Each end of a lifting chain has to be joined adjustably to a 15 mm thick steel pad with a 17.5 mm hole. The chain is ISO 606 12A, 19.05 mm pitch: its connecting link has a 6 mm pin and 17.6 mm between its plates, and the next link's plates come within 10 mm of that pin. The pad's near face lies 40 mm from the pin at one end of the chain and 50 mm at the other, the same part must serve both with at least 15 mm of tightening, and it may be locked from either side of the pad; a jam can put 9 kN on one chain, and 480 are needed a year.

The link's own pin can serve as the joint if the bolt's head fits between the plates. The head is therefore milled to 17 mm across two flats, with a 6.1 mm cross hole. It ends 9 mm beyond the pin, 1 mm short of the next link.

An M16 shank passes the pad's hole and takes a nut on each side. It is 70 mm long. At the 50 mm position that leaves 18 mm behind the pad, enough for a full nut. At the 40 mm position, with a thin nut in front, about 19 mm of tightening remains.

At 9 kN the thread's 157 mm² carries 57 MPa, and the pin presses on the eye with 9,000 / (6 × 17) = 88 MPa. C45 bright bar takes both easily. The bolt is turned and threaded from 20 mm bar, then milled and drilled.

The model, in FreeCAD:

```python
"""Hoist chain bolt."""

import math

import FreeCAD as App
import Part
from FreeCAD import Vector

SIDES = (-1, 1)
PITCH = 2  # coarse thread
LEAD_IN = 1
CENTRE_D, CENTRE_ANGLE = 5, 60
CENTRE_DEPTH = CENTRE_D / 2 / math.tan(math.radians(CENTRE_ANGLE / 2))
pin = 6  # ISO 606
thread, head, flats, head_length = 16, 20, 17, 22
eye, shank = 9, 70  # eye: from the head's top to the link's pin
EYE_PLAY = 0.1


def turned(profile):
    """A body of revolution about z, from (radius, z) corners."""
    points = [Vector(0, r, z) for r, z in profile]
    section = Part.Face(Part.makePolygon(points + points[:1]))
    return section.revolve(Vector(0, 0, 0), Vector(0, 0, 1), 360)


# Its top, the head's underside and its tip, from the link's pin.
top, neck, tip = eye, eye - head_length, eye - head_length - shank
r, edge = thread / 2, 0.75 * PITCH

blank = turned([
    (0, tip),
    (r - edge, tip),
    (r, tip + edge),
    (r, neck),
    (head / 2, neck),
    (head / 2, top - LEAD_IN),
    (head / 2 - LEAD_IN, top),
    (0, top),
])

for s in SIDES:
    y = s * (flats + head) / 2
    blank = blank.cut(Part.makeBox(head, head, head_length, Vector(-head / 2, y - head / 2, neck)))

blank = blank.cut(Part.makeCylinder((pin + EYE_PLAY) / 2, head, Vector(0, head / 2, 0), Vector(0, -1, 0)))
blank = blank.cut(Part.makeCone(CENTRE_D / 2, 0, CENTRE_DEPTH, Vector(0, 0, tip)))

result = blank.removeSplitter()
Part.show(result)
```
